On a drone's roof stands a short mast with a satellite receiver; beside it a power plug must be parked when not in use. One part should hold both.

Datum: the mast's axis on the roof, z up.
- Mast: 8 mm tube with 1 mm wall, 63 long, glued in. The 35 g receiver's lead comes down inside it and through a 10 mm hole in the 1.5 mm aluminium roof.
- Fixing: three M3 holes on a radius of 14 mm, at 60, 180 and 300 degrees.
- Plug: 21 x 10.5 mm, 22 long, leads upward, with a groove 12 mm long, 3 mm high and 0.7 mm deep in the middle of each wide face, centred 10 mm above its lower end. It must stay put in flight and come out by hand.
- Keep clear of a 22 mm stop knob at (13, -53) and an oval grommet, 53 x 19, at (35, -25).
- 120 a year.

Mast socket, plug holster and foot at 120 a year call for one printed piece; PA12 also gives springy fingers for the plug.

The foot is a rounded triangle, 6 mm thick, whose corners carry the screws and pass the grommet. A 16 mm barrel grips the mast over 24 mm, three times its diameter, for a firm glue joint. Below, a hollow spigot of 9.6 mm centres the foot in the roof's hole and keeps the lead off the metal edge.

The holster stands at (-17, -30), clear of the knob, on a 6 mm rib from the barrel. It holds the plug's lower 12 mm with 0.1 mm of play per side. In each wide wall, two slits free a finger 6 mm wide with a bead that reaches 0.3 mm into the plug's groove: enough to snap, little enough to pull free.

CAD program (CadQuery, mm):

```python
"""Mast bracket. Foot of the mast, with a holster for the deck lead's plug."""

import math

import cadquery as cq

WALL_PLAY = 0.2
CLEAR = {3: 3.4, 4: 4.5}
GEAR_WALL = 1
MAST_D = 8
BRACKET_T = 6
BRACKET_H = 30
BRACKET_SCREW = 14
MAST_HOLE, MAST_BUSH = 10, 3
HOLSTER_AT = (-17, -30)
HOLSTER_Z = 14
PLUG = (21, 10.5, 22)
GRIP_Z, FINGER_W, FINGER_SLIT, BEAD_R, BEAD_REACH = 10, 6, 1, 3, 0.3

foot = (
    cq.Workplane("XY")
    .transformed(rotate=(0, 0, 60))
    .polygon(3, 2 * (BRACKET_SCREW + 12))
    .extrude(BRACKET_T)
    .edges("|Z")
    .fillet(6)
)
mast = cq.Workplane("XY").circle(MAST_D / 2 + 4).extrude(BRACKET_H)
bush = cq.Workplane("XY").circle(MAST_HOLE / 2 - WALL_PLAY).extrude(-MAST_BUSH)  # centres the foot, and keeps the receiver's lead off the plate's edge
arm = (
    cq.Workplane("XY")
    .center(HOLSTER_AT[0] / 2, HOLSTER_AT[1] / 2)
    .slot2D(math.hypot(*HOLSTER_AT) + 6, 6, math.degrees(math.atan2(HOLSTER_AT[1], HOLSTER_AT[0])))
    .extrude(HOLSTER_Z + 8)
)
holster = (
    cq.Workplane("XY", origin=(*HOLSTER_AT, HOLSTER_Z - 2))
    .rect(PLUG[1] + 4, PLUG[0] + 4)
    .extrude(14)
    .edges("|Z")
    .fillet(4)
)
pocket = (
    cq.Workplane("XY", origin=(*HOLSTER_AT, HOLSTER_Z))
    .rect(PLUG[1] + WALL_PLAY, PLUG[0] + WALL_PLAY)
    .extrude(14)
    .edges("|Z")
    .fillet(2)
)
slits = (  # slits free a finger in each wall
    cq.Workplane("XY", origin=(*HOLSTER_AT, HOLSTER_Z))
    .rarray(1, FINGER_W + FINGER_SLIT, 1, 2)
    .rect(PLUG[1] + 4, FINGER_SLIT)
    .extrude(14)
)
grip = cq.Workplane("XZ", origin=(*HOLSTER_AT, HOLSTER_Z + GRIP_Z))
beads = (  # shallow beads that snap into the plug's grooves
    grip.rarray(PLUG[1] + 2 * (BEAD_R - BEAD_REACH), 1, 2, 1)
    .circle(BEAD_R)
    .extrude(FINGER_W / 2, both=True)
    .intersect(
        cq.Workplane("XZ", origin=(*HOLSTER_AT, HOLSTER_Z + GRIP_Z))
        .box(PLUG[1] + WALL_PLAY + 0.2, 2 * BEAD_R, FINGER_W)
    )
)

bracket = (
    foot.union(mast)
    .union(bush)
    .union(arm)
    .union(holster)
    .cut(pocket)
    .cut(slits)
    .union(beads)
    .faces(">Z")
    .workplane(origin=(0, 0, 0))
    .cboreHole(MAST_D - 2 * GEAR_WALL, MAST_D + WALL_PLAY, BRACKET_H - BRACKET_T)
    .polarArray(BRACKET_SCREW, 60, 360, 3)
    .hole(CLEAR[3])
)

result = bracket
```
